The rear of a machine cabinet has a service opening, 245 wide and 525 high, that gives access to the belt and lets in cooling air for a 4 kW motor. Design its door. Datum: the opening's lower corner on the lock side, x toward the hinges.

- Two weld-on hinges have their axis at x 271.5, 8.5 mm outside the wall, with middles at heights 65 and 455. The door swings 153 degrees.
- A quarter-turn lock sits at x 33, height 265. Its body is 22 mm round with flats 20 mm apart. It grips 23 mm from the door's outer skin to the inside of the 3 mm wall.
- A safety switch's bracket is welded inside, covering x 5.5 to 25.5 and heights 124.5 to 149.5.
- At least 150 cm² of free air, with no way in for a finger.
- 1,200 needed yearly.

The lock's 23 mm grip less the 3 mm wall sets the depth at 20 mm. A shallow tray gives that depth and stiffens a thin sheet. It is cut by laser from 1.5 mm DC01 and folded on four sides, with the corners left open so that the folds don't collide.

- At 300 x 575 mm the door overlaps the opening by at least 18 mm all round. It ends 8.5 mm short of the hinge axis, where the hinges' fins reach it.
- Thirty-six slots, each 85 x 6 mm, give about 180 cm². A finger can't pass 6 mm.
- The slots stand in two fields, above and below a plain band that holds the lock.
- The fields are 10 mm off the middle, toward the hinges. Centred, they would run under the switch's bracket.
- The lock's hole is 22.5 mm with flats 20.2 mm apart, so the lock can't turn in it.

The part in CadQuery (millimetres):

```python
"""Service door.

Origin: in the middle of the outer skin, x toward the hinges, y up, z into the cabinet.
SERVICE_X, SERVICE_Z and SERVICE_LOCK are places on the machine, where the opening's lower corner on the lock side is at (165, 135).
"""

import cadquery as cq

DOOR_T = 1.5
SERVICE_X, SERVICE_Z, SERVICE_DEEP = (128, 428), (110, 685), 20
SERVICE_LOCK = (198, 400)
SERVICE_LOCK_HOLE = (22.5, 20.2)
VENT, VENT_PITCH, VENTS, VENT_FIELDS = (85, 6), (100, 16), (2, 9), [(10, 170), (10, -170)]


def channel(across, length, deep, t):
    """Sheet with the two sides that run along y folded up."""
    upright = (True, True, False)
    outside = cq.Workplane("XY").box(across, length, deep, centered=upright).edges("|Y and <Z").fillet(2 * t)
    inside = (
        cq.Workplane("XY", origin=(0, 0, t))
        .box(across - 2 * t, length, deep, centered=upright)
        .edges("|Y and <Z")
        .fillet(t)
    )
    return outside.cut(inside)


def tray(w, h, deep, t):
    """Sheet with four sides folded up, the corners left open."""
    sides = channel(w, h - 4 * t - 1, deep, t)
    ends = channel(h, w - 4 * t - 1, deep, t).rotate((0, 0, 0), (0, 0, 1), 90)
    return sides.union(ends)


middle = (sum(SERVICE_X) / 2, sum(SERVICE_Z) / 2)
door = tray(SERVICE_X[1] - SERVICE_X[0], SERVICE_Z[1] - SERVICE_Z[0], SERVICE_DEEP, DOOR_T)

for x, y in VENT_FIELDS:  # cooling air for the motor
    vents = cq.Workplane("XY", origin=(x, y, 0)).rarray(*VENT_PITCH, *VENTS).slot2D(*VENT).extrude(DOOR_T)
    door = door.cut(vents)

lock = cq.Workplane("XY", origin=(SERVICE_LOCK[0] - middle[0], SERVICE_LOCK[1] - middle[1], 0))
lock_hole = (
    lock.circle(SERVICE_LOCK_HOLE[0] / 2)
    .extrude(DOOR_T)
    .intersect(lock.rect(2 * SERVICE_LOCK_HOLE[0], SERVICE_LOCK_HOLE[1]).extrude(DOOR_T))
)

result = door.cut(lock_hole)
```
